A servo in a robot's forearm tilts the wrist through two push rods, and I need the crank between them. Take the servo's axis as origin and the face of its horn as zero height.

The horn has two M3 threads, 7 mm either side of the axis and 3.5 mm deep. The rods' pivots must lie 16 mm either side, on the same line. Each pivot is a shoulder screw, 4 mm in diameter, with an M3 thread 3 mm long; it goes in from the horn's side, where the rods run. The forearm's shell leaves a round space of 20.6 mm radius, 3.7 mm high at its rim.

The servo stalls at 1.3 N m and swings ±30°. If one rod comes loose, the other takes the whole torque. 40 a year.

In mid-swing, with both rods working, each carries 1.3 / 0.032 = 41 N; one alone carries 81 N. At 30° the lever shrinks to 16 × cos 30° = 13.9 mm, and the forces grow to 47 N and 94 N. That is little for the arm but a lot for a short M3 thread in plastic, so the crank is metal. I cut it from 3 mm stainless 304 sheet by laser. The thickness follows from the screws: their 3 mm thread gets its full length, and 0.7 mm stays free under the shell's rim.

The outline is a disc of 11 mm radius that tapers to two ends of 4 mm radius. The disc gives the heads of the horn's screws a full seat, and the tips reach 20 mm, just inside the 20.6 mm space.

Two 3.4 mm holes at ±7 mm clear the horn's screws, and two M3 threads at ±16 mm take the pivots. Both sides are alike, so it can't be fitted wrongly. Tumbling takes off the cut edges.

The part in CadQuery (millimetres):

```python
"""Wrist crank."""

import math
import cadquery as cq

M3_CLEAR = 3.4
HORN_CIRCLE = 7
CRANK_X = (16, 19)
CRANK_ARM = 16


def polar(radius, angle):
    return radius * math.cos(math.radians(angle)), radius * math.sin(math.radians(angle))


CRANK_T = CRANK_X[1] - CRANK_X[0]
ROD_END = 4
CRANK_HUB = 11

# The straight flanks touch the hub and the rod ends at this angle from the arm
flank = math.degrees(math.acos((CRANK_HUB - ROD_END) / CRANK_ARM))
hub_x, hub_y = polar(CRANK_HUB, flank)
end_x, end_y = polar(ROD_END, flank)
end_x += CRANK_ARM
tip = CRANK_ARM + ROD_END

result = (
    cq.Workplane("XY")
    .moveTo(end_x, -end_y)
    .threePointArc((tip, 0), (end_x, end_y))
    .lineTo(hub_x, hub_y)
    .threePointArc((0, CRANK_HUB), (-hub_x, hub_y))
    .lineTo(-end_x, end_y)
    .threePointArc((-tip, 0), (-end_x, -end_y))
    .lineTo(-hub_x, -hub_y)
    .threePointArc((0, -CRANK_HUB), (hub_x, -hub_y))
    .close()
    .extrude(CRANK_T)
    .faces(">Z")
    .workplane(origin=(0, 0, CRANK_T))
    .pushPoints([(HORN_CIRCLE, 0), (-HORN_CIRCLE, 0)])
    .hole(M3_CLEAR)
    .faces(">Z")
    .workplane(origin=(0, 0, CRANK_T))
    .pushPoints([(CRANK_ARM, 0), (-CRANK_ARM, 0)])
    .hole(3)
)
```
